- Ties together the rear ends of six lengthwise bars in an alternator frame, and carries the bearing bracket.
- Number needed: 1,200 a year.
- Datum: shaft axis and the ring's rear face; angles from horizontal.
- Bars: 20 mm wide at 0 and 180°, 12 mm wide at 61.35 and 118.65°, all with their inner edge at radius 214 mm; 12 mm wide at 241.35 and 298.65°, inner edge at radius 211.7 mm. They end flush with the rear face.
- Bracket: spigot 375.9 mm in diameter, 4 mm long. Four M10 positions on a 404 mm circle at 0, 90, 180 and 270°, where it is 12 mm thick.
- A lifting plate behind the bracket needs two more M10 positions, 40 mm either side of centre and 196 mm above the axis. It may carry 3.9 kN.
- An exciter stator of 298 mm diameter passes through.
- A six-sided steel shell encloses the frame; its inner faces come within 219.6 mm of the axis.

Six bars must land in the right places before anything is welded, so the ring does the jigging. It is cut from S235 plate to 436 mm outside, with a notch for each bar: 4 mm deep for four of them and 6.3 mm for the two that reach further in. Each notch is 0.4 mm wider than its bar.

The 376 mm bore takes the bracket's spigot with 0.1 mm of play, and the exciter stator passes it easily. Bore and rear face are cut with stock and turned after welding, so that the bracket sits square to the shaft.

The ring is 16 mm thick. An M10 × 30 through a 2 mm washer and 12 mm of bracket then has thread over the whole thickness. All six holes are tapped through. The lifting plate's two upper screws also end here, so the lifting load goes into steel.

CAD program (build123d, mm):

```python
"""Rear ring. Notches locate the six bars for welding.
Drawn from its front face, with z to the rear and y up; the rear face lies at z = 16."""

from math import atan2, cos, degrees, radians, sqrt, tan
from build123d import *

SHAFT_HEIGHT = 270
HEX_Y = 255
HEX_Z = 223
HEX_LAP_Z = 14
HEX_LEAN = 32.5
SHELL_T = 3
REAR_RING_D = 436
REAR_RING_BORE = 376
REAR_RING_T = 16
BRACKET_X = 655
BAR_H = 35
SIDE_BAR_W = 20
CORNER_BAR_W = 12
CORNER_BAR_R = 211.7
SIDE_BAR_R = HEX_Y - 2 * SHELL_T - BAR_H
REAR_LUG_GRID = (80, 26)
REAR_LUG_PCD = 400
BRACKET_T = 12
BRACKET_PCD = 404


def point(x, y, z):
    """A point of the product, with z counted from the axis."""
    return Vector(x, y, SHAFT_HEIGHT + z)


def place(x, y, z, up=(0, 0, 1), along=(1, 0, 0)):
    return Location(Plane(point(x, y, z), x_dir=along, z_dir=up))


def axial(x, angle=0):
    """On the axis at station x, with z to the rear."""
    return place(x, 0, 0, (1, 0, 0), (0, 1, 0)) * Rot(0, 0, angle)


def slope_y(z, off=0):
    """Half the width of the frame's six-sided shell at height z, off outside its skin."""
    return HEX_Y - (abs(z) - HEX_LAP_Z) * tan(radians(HEX_LEAN)) + off / cos(radians(HEX_LEAN))


def polar(r, angle):
    return Rot(0, 0, angle) * Pos(r, 0)


def circle_of(base, pcd, count, start=0):
    return [base * polar(pcd / 2, start + 360 * k / count) for k in range(count)]


SIDES = (-1, 1)
HEX_FLAT_Y = slope_y(HEX_Z)
CORNER_ANGLE = degrees(atan2(HEX_Z, HEX_FLAT_Y))
TOP_BAR_ANGLES, CORNER_ANGLES = (CORNER_ANGLE, 180 - CORNER_ANGLE), (180 + CORNER_ANGLE, -CORNER_ANGLE)
BRACKET_BOLTS = circle_of(axial(BRACKET_X + BRACKET_T), BRACKET_PCD, 4)
LUG_BOLT_Z = sqrt(REAR_LUG_PCD ** 2 - REAR_LUG_GRID[0] ** 2) / 2
LUG_BOLT_SPOTS, LUG_PAD_SPOTS, HEEL_BOLT_SPOTS = ([Pos(s * REAR_LUG_GRID[0] / 2, LUG_BOLT_Z - share * REAR_LUG_GRID[1]) for s in SIDES] for share in (0, 0.5, 1))

with BuildPart() as part:
    with BuildSketch():
        Circle(REAR_RING_D / 2)
        Circle(REAR_RING_BORE / 2, mode=Mode.SUBTRACT)
        for r, w, angles in ((SIDE_BAR_R, SIDE_BAR_W, (0, 180)), (SIDE_BAR_R, CORNER_BAR_W, TOP_BAR_ANGLES), (CORNER_BAR_R, CORNER_BAR_W, CORNER_ANGLES)):
            with Locations(*(polar(r, a) for a in angles)):
                Rectangle(BAR_H, w + 0.4, align=(Align.MIN, Align.CENTER), mode=Mode.SUBTRACT)
        with Locations(*circle_of(Pos(), BRACKET_PCD, len(BRACKET_BOLTS)), *LUG_BOLT_SPOTS):
            Circle(10 / 2, mode=Mode.SUBTRACT)
    extrude(amount=REAR_RING_T)

result = part.part
```
